The legs of a benchtop machine need a foot that grips the bench and fits without tools. Datum: the leg's outer corner at the bottom, x and y running inward along its two sides.

The leg ends in a flat steel tab 1.5 mm thick, with corners at (6, 3.5), (50.5, 3.5), (50.5, 34.5) and (36.5, 34.5). It has a 10 mm hole at (27, 13.5) for holding the foot. A 7 mm hole at (41, 24.5) lets the owner bolt the leg to the bench. The leg's wall along the y side comes down level with the tab's underside and needs support too.

Each foot takes up to 180 N down and 50 N sideways, and must not turn on the leg. Benches may be dusty. The pad may be up to 60 mm square. Four a machine, 40,000 a year.

Grip and a snap fit both come from rubber, so the foot is one compression moulding in natural rubber.

The pad is 49 mm square and 4 thick, and lies under both the tab and the free wall. The tab bears on about 740 mm² of it, so under 180 N the rubber there sees about 0.25 MPa even without the wall's help, which natural rubber carries easily.

A 10 mm stud goes up through the tab's hole. Its barb is 11.6 across and starts 1.5 mm up, just over the steel. The stud is hollow from below, so it squeezes in as it is pushed through, and the barb can strip out of the mould.

One stud alone would let the pad turn. A step 1.5 mm high therefore fills the part of the pad that the tab leaves free, and its edge follows the tab's slanting side with a small gap. A 7 mm hole lets the bench bolt through.

The model, in CadQuery:

```python
"""Foot. A pad whose hollow stud snaps through the leg's tab, and whose step keeps it from turning; origin in the middle of its top face.
The leg's outer corner is at (24.5, 24.5), and the brief's x and y run from there toward -X and -Y."""

from math import acos, cos, degrees, radians, sin, sqrt, tan
import cadquery as cq

BOARD, TABLE_Z = 25, 377
SHEET, BEND_R = 1.5, 1.5
SPLAY = 9
LEG_W, FOOT_W, FOOT_T, CORNER_R = 50, 49, 4, 3
TAB_L, TAB_TIP, TAB_HOLE = 31, 14, (21, 10)
BENCH_HOLE = (35, 21)
M6_HOLE = 7
STUD_D = 10
RELIEF = 2.5
UNDER_Z = TABLE_Z - BOARD
LEAN = sin(radians(SPLAY))  # how far a leg's corner runs out for each millimetre down its face
CORNER_BEND = degrees(acos(LEAN**2))
TAB_BEND = 90 + SPLAY
LEG_L = (UNDER_Z - FOOT_T) / cos(radians(SPLAY))


def setback(angle):
    """From the start of a bend to the corner where the two outer faces would meet."""
    return (BEND_R + SHEET) * tan(radians(angle / 2))


def leg_flange(length, toe):
    """One face of a leg: the two ends of the corner bend's edge, then the free corners."""
    bend = setback(CORNER_BEND) * sqrt(1 + LEAN**2)
    return [(LEAN - bend, -1), (length * LEAN - bend, -length), (length * LEAN - LEG_W, -length, toe), (LEAN - LEG_W, -1, CORNER_R)]


LEG_WEB = leg_flange(LEG_L - setback(TAB_BEND), 0)
TAB_EDGE = ((LEG_WEB[1][0] - RELIEF, LEG_WEB[1][1]), LEG_WEB[2][:2])
TAB_W = TAB_EDGE[0][0] - TAB_EDGE[1][0]

r = STUD_D / 2
tab = cq.Plane(
    origin=(FOOT_W / 2 + TAB_EDGE[0][0] - LEG_L * LEAN, FOOT_W / 2 - setback(TAB_BEND), 0),
    xDir=(-1, 0, 0),
    normal=(0, 0, 1),
)
stud_plane = cq.Plane.named("XZ", origin=tab.toWorldCoords(TAB_HOLE))

pad = cq.Workplane("XY").rect(FOOT_W, FOOT_W).extrude(-FOOT_T).edges("|Z").fillet(CORNER_R)

step = (
    cq.Workplane(tab)
    .polyline([(0, 0.5), (TAB_W - TAB_TIP, TAB_L + 0.5), (TAB_W - CORNER_R, TAB_L + 0.5),
               (TAB_W - CORNER_R, TAB_W - 1), (0, TAB_W - 1)])
    .close()
    .extrude(SHEET)
    .edges("|Z and (<X or <Y)").fillet(1)
    .edges("|Z and >Y").fillet(0.5)
)

stud = (
    cq.Workplane(stud_plane)
    .polyline([(0, 0), (r, 0), (r, SHEET), (r + 0.8, SHEET), (r + 0.8, SHEET + 0.5), (r - 1, SHEET + 4), (0, SHEET + 4)])
    .close()
    .revolve(360, (0, 0, 0), (0, 1, 0))
)

bore = (
    cq.Workplane(stud_plane)
    .polyline([(0, -FOOT_T), (r - 2, -FOOT_T), (r - 2.5, SHEET + 2), (0, SHEET + 2)])
    .close()
    .revolve(360, (0, 0, 0), (0, 1, 0))
)

foot = pad.union(step).union(stud).cut(bore)
foot = foot.copyWorkplane(cq.Workplane(tab)).pushPoints([BENCH_HOLE]).hole(M6_HOLE)

result = foot
```
